Inside a robot's rotating turret, motor leads rise on the turning axis and twist below a clip. This bracket holds the clip. Origin: the axis, at the turret's flat floor; z is up.

- Clip: its seat faces +y at y = −14.3, with an M6 screw at x = −20, z = 45. The clip's foot is 2.2 thick and 15 wide.
- Floor: two M5 threads, 8 deep, at x = −45 and −29, y = −32.8.
- A tube 45 mm across, which does not turn with the turret, stands on the axis up to z = 9, in a 48 mm hole. Don't touch it.
- A motor starts at y = −42.5.

Allow 100 N from the leads in any direction. The room is dry and flushed with air. 300 a year.

The clip sits partly over the tube, while the only screws are beside it. So the bracket has a 30 mm wide stem that stands clear of the tube and a head that reaches over the tube's edge.

One piece of 4 mm S235, laser cut and folded once, does the job. The stem's nearest corner lies 26.2 mm from the axis, 3.7 mm off the tube. The head widens toward the axis only from 21 mm above the floor, and extends 12 mm past the clip's screw. Its upper corners are rounded, since leads pass close by.

The foot runs 26 mm back from the seat and ends 2.2 mm before the motor. The weakest section is the foot across its two 5.5 mm holes. The leads pull on the axis, 45 mm above the floor and 32.8 mm in front of these holes, so 100 N up and toward the motor has a lever of √(45² + 32.8²) = 55.7 mm: 5,570 / (19 × 4²/6) = 110 MPa, under half of the 235 MPa at which S235 yields. The M6 thread is cut straight into the 4 mm sheet, enough for a clip.

The part in FreeCAD (millimetres):

```python
"""Clip bracket, drawn from the clip's screw: the origin is the brief's (-20, -14.3, 45), x is the brief's x, y its z (up), and z its -y (toward the motor).
HOOD_Z, the turret's floor, and TWIST_TOP, the clip's screw, are heights above the robot's foot; J1 is the turret's axis."""

import math
import FreeCAD as App
import Part
from FreeCAD import Vector

CLEAR = {3: 3.4, 4: 4.5, 5: 5.5, 6: 6.6, 8: 9, 10: 11, 12: 13.5, 16: 18.5}  # clearance holes

HOOD_Z = 190
TWIST_TOP, CLIP_BRACKET_T, CLIP_BRACKET_BEND = 235, 4, 4  # the harness twists with J1 up to a clip on a bracket
CLIP_BRACKET_X, CLIP_BRACKET_HEAD, CLIP_BRACKET_FOOT, CLIP_BRACKET_SCREWS = (-32, -2), 12, 26, (16, 18.5)  # its stem and head from the clip's screw; its screws: apart, and from the stem
HARNESS_CLIP_SCREW = 6


def flange(x, edge, length, height, thickness, radius):
    """A bend of 90 degrees with its leg. On the plane, u runs out along the web to the leg's outer face at edge, v up."""
    outer, start = radius + thickness, edge - radius - thickness

    def point(u, v):
        return Vector(x, -u, v)

    def bend(r):
        middle = r * math.sqrt(0.5)
        return Part.Arc(point(start, outer - r), point(start + middle, outer - middle), point(start + r, outer)).toShape()

    leg = Part.makePolygon([point(edge, outer), point(edge, height), point(edge - thickness, height), point(edge - thickness, outer)])
    end = Part.LineSegment(point(start, thickness), point(start, 0)).toShape()
    profile = Part.Wire([bend(outer), *leg.Edges, bend(radius), end])
    return Part.Face(profile).extrude(Vector(length, 0, 0))


CLIP_BRACKET_H = TWIST_TOP - HOOD_Z


def clip_bracket_web():
    """A stem beside the cable tube, and a head that reaches over it."""
    (left, right), head, low = CLIP_BRACKET_X, CLIP_BRACKET_HEAD, CLIP_BRACKET_BEND + CLIP_BRACKET_T - CLIP_BRACKET_H
    points = [(left, low), (right, low), (right, -2 * head), (head, -head), (head, head), (left, head)]
    outline = Part.makePolygon([Vector(x, y, 0) for x, y in points + points[:1]])
    web = Part.Face(outline).extrude(Vector(0, 0, CLIP_BRACKET_T))
    corners = [e for e in web.Edges if e.BoundBox.ZLength > CLIP_BRACKET_T / 2 and e.CenterOfMass.y > low + 1]
    return web.makeFillet(head / 2, corners)


left, right = CLIP_BRACKET_X
thickness = CLIP_BRACKET_T

part = clip_bracket_web().fuse(flange(left, CLIP_BRACKET_H, right - left, CLIP_BRACKET_FOOT, thickness, CLIP_BRACKET_BEND)).removeSplitter()

apart, up = CLIP_BRACKET_SCREWS
middle = (left + right) / 2
holes = [Part.makeCylinder(HARNESS_CLIP_SCREW / 2, thickness + 2, Vector(0, 0, -1))]
for x in (middle - apart / 2, middle + apart / 2):
    holes.append(Part.makeCylinder(CLEAR[5] / 2, thickness + 2, Vector(x, -CLIP_BRACKET_H - 1, up), Vector(0, 1, 0)))

result = part.cut(holes)
Part.show(result)
```
